- A sprung metal wheel needs a stop between its two rows of leaf springs. It must halt the tread after about 14 mm of travel and pass the blow to the hub drum, not to the hub pins.
- Datum: the wheel's axis and middle plane.
- Drum: a land of 135 mm diameter, 16 mm wide, centred.
- Hub pins: 36, 5 mm thick, parallel to the axis on an 80.5 mm radius. They pass through the stop.
- Wheel posts: 6, 7.94 mm thick, parallel to the axis on a 73 mm radius, 60° apart, each midway between two hub pins. They too pass through the stop.
- Tread pins: 36, on the same radial lines at 145.7 mm. The tread's underside is at 142.3 mm.
- Leaf eyes on the hub pins begin 22.8 mm either side of the middle and must be kept apart. Further out, the leaves come to 16.8 mm from it.
- Blow: 480 N on one tread pin.
- Sand, sun, 5 to 40 °C.
- 12 a year.

Thirty-six spokes, two rims and 36 sleeves in one piece would need a costly mould for 12 a year, so the ring is sintered in PA12, which is also tough under blows.

The outer radius is 128 mm, which stops the tread after 14.3 mm. One 3 mm spoke stands under each tread pin and runs down to 0.25 mm from the drum's land. The pins pass through 5.5 mm bores, so with 0.25 mm of play all round the spoke's foot can just reach the drum.

At 28 mm wide, the ring clears the leaves by 2.8 mm a side. The wheel posts pass between the spokes and clear the 11 mm bosses round the pins by 0.6 mm, more than the ring's 0.25 mm of play. A blow of 480 N gives 480 / (3 × 16) = 10 MPa where the foot stands on the 16 mm land. Even taken as hinged at both ends, a 40 mm spoke buckles only at about 660 N, and the 5 mm rim and the 3 mm inner ring stiffen it.

Sleeves 45 mm long reach past the ring on each pin and hold the rows of eyes apart with 0.3 mm of play a side.

The model, in CadQuery:

```python
"""Bump ring. Lies between the two rows of leaves and stops the tread on a stone: a spoke under each tread pin takes the blow to the drum.

Its sleeves ride on the hub pins and keep the rows apart."""

import cadquery as cq

LINKS = 36
HUB_PIN_R = 80.5
LEAF_Z = 34.8
LEAF_EYE_W = 24
BUMP_R, BUMP_W, BUMP_RIM, BUMP_RIB, BUMP_SLEEVE = 128, 28, 5, 3, (5.5, 8.5)  # the tread meets it after 14, with 700 MPa in the leaves' knees
BUMP_BOSS_D = 11
BUMP_FOOT_GAP = 0.25
DRUM_D = 135

(bore, outside), foot = BUMP_SLEEVE, DRUM_D / 2 + BUMP_FOOT_GAP
spoke_end = BUMP_R - BUMP_RIM / 2
sleeve_w = 2 * LEAF_Z - LEAF_EYE_W - 0.6

rim = cq.Workplane("XY").circle(BUMP_R).circle(BUMP_R - BUMP_RIM).extrude(BUMP_W / 2, both=True)
rib = (
    cq.Workplane("XY")
    .circle(HUB_PIN_R + BUMP_RIB / 2)
    .circle(HUB_PIN_R - BUMP_RIB / 2)
    .extrude(BUMP_W / 2, both=True)
)
spokes = (
    cq.Workplane("XY")
    .polarArray((foot + spoke_end) / 2, 0, 360, LINKS)
    .rect(spoke_end - foot, BUMP_RIB)
    .extrude(BUMP_W / 2, both=True)
)

pins = cq.Workplane("XY").polarArray(HUB_PIN_R, 0, 360, LINKS)
bosses = pins.circle(BUMP_BOSS_D / 2).extrude(BUMP_W / 2, both=True)
sleeves = pins.circle(outside / 2).extrude(sleeve_w / 2, both=True)
bores = pins.circle(bore / 2).extrude(sleeve_w, both=True)

result = rim.union(spokes).union(rib).union(bosses).union(sleeves).cut(bores)
```
